A hand-held lab instrument keeps its cell in the top of its barrel. This part covers the cell, and users remove it without tools.

From the nose axis, x rearward and z up:
- The barrel is 29 mm wide with its top at z 28.5 and its upper edges rounded to 14 mm. The opening runs from about x 18 to x 101, above z 21.7; the rear end slopes down at 44°.
- The cell is 14.4 mm across, from x 31 to 83, with its axis at z 19.
- Each side of the housing has three 2.2 mm pegs, at x 33 and 78 (z 18.6) and at x 45 (z 17.3). They are free from 7.5 to 9.6 mm off the centreline.
- The cover may move 5 mm rearward, then must lift clear.
- It must not slide open in use, and it is wiped with 70% ethanol.
- 30,000 a year.

The pegs invite hooks that slide on from behind, so the lid needs no screws. Four short hooks hold it down. They reach 2.9 mm ahead of the peg's centre, so they are free after 4 mm of the 5 mm travel.

The pair at x 45 keeps it from sliding open. Each has a sprung jaw 2.6 mm thick that must bend down 0.75 mm to pass its peg. Bending over about 14 mm, it strains 1.5 × 2.6 × 0.75 / 14.2² = 1.5%, which moulded ABS can take now and then.

The shell is 2 mm thick and follows the barrel. Its inside lies 0.3 mm above the cell and keeps it in its bed. Four ribs, 0.6 mm proud, give the thumb a hold. A slide from each side of the mould forms the hooks.

The part in build123d (millimetres):

```python
"""Battery lid."""

from functools import cache
from build123d import *

HALF = 14.5
WALL = 2
DRAFT = 2.5
TOP, BUTT = 28.5, -96
GRIP = [(-HALF, -8, 0), (6, -8, 0), (6, 2, 0), (57.5, -3, 17), (86, BUTT, 0), (129, BUTT, 0), (113.5, -44, 70), (104.5, -24, 45),
        (102.5, -8.5, 8), (124.5, -1, 0), (94, TOP, 0), (-HALF, TOP, 22)]
LID_FRONT = 17.5
LID_EDGE = 21.7
THUMB_X = 25
THUMB_H = 0.6
PEGS, PEG_D, HOOK_Y, HOOK_T = [(33, 18.6), (78, 18.6)], 2.2, 7.5, 2
CATCH, JAW_L, JAW_T, DETENT = (45, 17.3), 13, 2.6, 0.8  # the peg that the lid's spring jaws snap over
HOOK_FACE = Plane((0, -HOOK_Y, PEGS[0][1]), z_dir=(0, -1, 0.015))


def outline(corners, inset=0):
    with BuildSketch() as shape:
        Polygon(*[c[:2] for c in corners], align=None)
        for x, y, radius in (c for c in corners if len(c) > 2 and c[2]):
            fillet(shape.vertices().sort_by_distance((x, y))[0], radius)
        if inset:
            offset(amount=-inset, kind=Kind.INTERSECTION)
    return shape.sketch


def span(x0, x1, y0, y1, radius=0, inset=0):
    return outline([(x0, y0, radius), (x1, y0, radius), (x1, y1, radius), (x0, y1, radius)], inset)


def prism(shape, plane, depth, taper=0):
    """The sketch drawn out along the plane's normal, narrowing by taper degrees."""
    with BuildPart() as part:
        with BuildSketch(plane):
            add(shape)
        extrude(amount=depth)
        if taper:
            draft([f for f in part.faces() if abs(f.normal_at().dot(plane.z_dir)) < 0.5], plane, taper)
    return part.part


@cache
def grip(inset):
    """The left half of barrel and handle, inset from its skin."""
    with BuildPart() as body:
        add(prism(outline(GRIP, inset), Plane.XZ, HALF - inset, DRAFT))
        for x, z, radius in ((50, TOP, 14), (120, -70, 9), (78, -70, 6)):  # crown, palm, fingers
            fillet(body.faces().sort_by(Axis.Y)[0].edges().sort_by_distance((x, -HALF, z))[0], radius - inset)
        for x, z, radius in ((110, 13, 1.5), (105, BUTT, 3)):  # round the display and the butt
            if radius > inset:
                fillet([e for e in body.faces().sort_by_distance((x, -3, z))[0].edges() if e.center().Y < -0.01], radius - inset)
        add(prism(span(-20, 7, -10, 3), Plane.XZ, HALF), mode=Mode.SUBTRACT)
    return body.part


def lid_zone(inset, taper=0):
    corners = [(LID_FRONT + 1.5, LID_EDGE, 2.5), (110, LID_EDGE), (110, TOP + 2), (LID_FRONT - 0.5, TOP + 2)]
    return prism(outline(corners, inset), Plane.XZ, HALF, taper)


def lid_hook(sprung):
    """Slides level onto its peg. The short hooks hold the lid down; the sprung pair keeps it from sliding back."""
    r = PEG_D / 2 + 0.05
    if sprung:
        back = [(-2.9, -r - JAW_T), (JAW_L + 2.2, -r - JAW_T), (JAW_L + 2.6, 10)]
        slit = [(r, 0), (JAW_L, 0), (JAW_L, -r), (-0.45, -r), (-0.45 - DETENT, DETENT - r), (-2.9, -r)]
    else:
        back, slit = [(-2.9, -r - 1.8), (r + 2.2, -r - 1.8), (r + 2.6, 10)], [(r, -r), (-1.5, -r), (-2.9, -r - 0.6)]
    return outline([*back, (-3.3, 10), (-2.9, r), (r, r), *slit])


with BuildPart() as hooks:
    for x, z in (*PEGS, CATCH):
        add(Pos(x, 0, z) * prism(lid_hook((x, z) == CATCH), Plane.XZ.offset(HOOK_Y - 0.2), HOOK_T + 0.2))
    split(bisect_by=HOOK_FACE)
    add(grip(WALL / 2), mode=Mode.INTERSECT)
with BuildPart() as thumb:
    with BuildSketch(Plane.XY.offset(TOP - WALL + 0.1)):
        for k in range(4):
            with Locations((THUMB_X + 2 * k, 0)):
                SlotOverall(3.5 + 3.2 * k, 1, rotation=90)
    extrude(amount=WALL + 1)
    add(Pos(0, 0, THUMB_H) * grip(0), mode=Mode.INTERSECT)
with BuildPart() as lid:
    add(grip(0))
    add(grip(WALL), mode=Mode.SUBTRACT)
    add(lid_zone(0.1), mode=Mode.INTERSECT)
    add([hooks, thumb])
    mirror(about=Plane.XZ)

result = lid.part
```
